A boxed speaker, 30 x 20 mm on its face, fires through slots in the side wall of a small desk device, and its sound must leave by the slots instead of leaking into the case, where a microphone sits. From the centre of the speaker's face, the slots lie between 3.1 and 7.7 below, and the wall is solid in two upright bands from 12.25 to 15.75 on either side; speaker and wall are 1.05 apart, and the speaker is pushed straight toward the wall until it snaps in. Toward the rear of the device the wall's flat ends 14.2 from that centre, where a fill at 45 degrees begins in the corner. Plan for 300 a year.

The seal is a foam frame, 1.5 thick, squeezed 30% into the 1.05 gap. That preload also holds the speaker against its snaps, so it does not rattle.

It is 28 long and not the speaker's full 30: it then ends 0.2 short of the corner's fill, which at 30 would stand 0.8 into the 1.05 gap under the foam's rear end. Its end webs, 1.5 wide, run from 12.5 to 14 from the centre and lie wholly on the wall's solid bands. Its height is the speaker's 20. The lower web starts 8.5 below the centre, 0.8 clear of the lowest slot.

Adhesive on the foam lets it go in with the speaker as one piece. It is laser-cut from sheet.

The part in build123d (millimetres):

```python
"""Speaker gasket."""

from build123d import *

WINDOW = 28.4
WINDOW_R = 1.5
DUCT_W = 2
DUCT_PORT_L = 2.4
PANEL_W = 31.5
PANEL_GLASS_L = 33.7
FRAME_TAPE_T = 1
SPEAKER_H = 20
GASKET_L, GASKET_T, GASKET_WEB = 28, 1.5, 1.5
CELL_PAD = (6, 14)
CELL_PAD_T = 2
MIC_GASKET_T = 1
MIC_GASKET_WEB = 1.5
FOAM_R = 0.5


def foam(size, thickness, opening=None, shift=0, opening_r=FOAM_R):
    with BuildPart() as pad:
        with BuildSketch():
            with Locations((0, shift)):
                RectangleRounded(*size, FOAM_R)
            if opening:
                RectangleRounded(*opening, opening_r, mode=Mode.SUBTRACT)
        extrude(amount=thickness)
    return pad.part


MIC_GASKET = (DUCT_PORT_L + 2 * MIC_GASKET_WEB, DUCT_W + 2 * MIC_GASKET_WEB)
FOAM = {
    "panel_tape": dict(size=(PANEL_W, PANEL_GLASS_L), thickness=FRAME_TAPE_T, opening=(WINDOW, WINDOW), shift=(PANEL_W - PANEL_GLASS_L) / 2, opening_r=WINDOW_R),
    "cell_pad": dict(size=CELL_PAD, thickness=CELL_PAD_T),
    "speaker_gasket": dict(size=(GASKET_L, SPEAKER_H), thickness=GASKET_T, opening=(GASKET_L - 2 * GASKET_WEB, SPEAKER_H - 2 * GASKET_WEB)),
    "microphone_gasket": dict(size=MIC_GASKET, thickness=MIC_GASKET_T, opening=(DUCT_PORT_L, DUCT_W)),
}

result = foam(**FOAM['speaker_gasket'])
```
